Two servos sit end to end in a robot's thigh, their output axes 90 mm apart, and this part ties them together across their output faces, which lie in one plane; a partner does the same on the far side. Measured from each servo's axis toward the other servo, its face has M2 threads at 19.5 mm on the centreline and at 26.5 mm, 7.25 mm to either side. Screw tips sweep round each axis at up to 8.5 mm radius and come within 1.9 mm of the face, and a bracket arm swings 5.5 mm above it. The part sees 0.74 N·m of bending in its own plane and 89 N along its length, and we need six a year.

All the load lies in the plane of the servo faces, so a flat strip is enough. I laser it from 2 mm 5052 sheet, 20 mm wide and 66 mm long, starting 12 mm from each axis.

The weakest section is the row with two 2.4 mm holes. There 740 N·mm on 82 mm³ gives 9 MPa, and the 89 N adds 3 MPa. Strength is no concern at this thickness.

The swinging parts shape the rest. At 2 mm thick the plate would stand in the way of the screw tips, so it stops 4.5 mm outside their path, with a 13 mm radius scooped into each end. With M2 pan heads on top the stack is 3.6 mm high, 1.9 mm below the plane in which the arm swings. Three screws per servo take the bending as a couple and share the 89 N, which puts about 70 N on the most loaded one.

The model, in CadQuery:

```python
"""Outer thigh plate."""

import cadquery as cq

THIGH = 90
M2_CLEAR = 2.4
SHEET_T = 2
LINK_W = 20
OUTER_START, OUTER_NOTCH, OUTER_ROWS = 12, 13, (19.5, 26.5)  # measured from each joint's axis
CASE_SCREW_PITCH = 14.5
PLATE_CORNER = 1
OUTER_SCREWS = [(OUTER_ROWS[0], 0), (OUTER_ROWS[1], -CASE_SCREW_PITCH / 2), (OUTER_ROWS[1], CASE_SCREW_PITCH / 2)]


def both_ends(holes):
    """A thigh plate's screw holes for the hip servo, then for the knee servo."""
    return holes + [(THIGH - along, across) for along, across in holes]


start = OUTER_START
notch = OUTER_NOTCH
screws = OUTER_SCREWS

plate = (
    cq.Workplane("XY")
    .center(THIGH / 2, 0)
    .rect(THIGH - 2 * start, LINK_W)
    .extrude(SHEET_T)
    .edges("|Z")
    .fillet(PLATE_CORNER)
)
notches = cq.Workplane("XY").pushPoints([(0, 0), (THIGH, 0)]).circle(notch).extrude(SHEET_T)
screw_holes = cq.Workplane("XY").pushPoints(both_ends(screws)).circle(M2_CLEAR / 2).extrude(SHEET_T)

result = plate.cut(notches).cut(screw_holes)
```
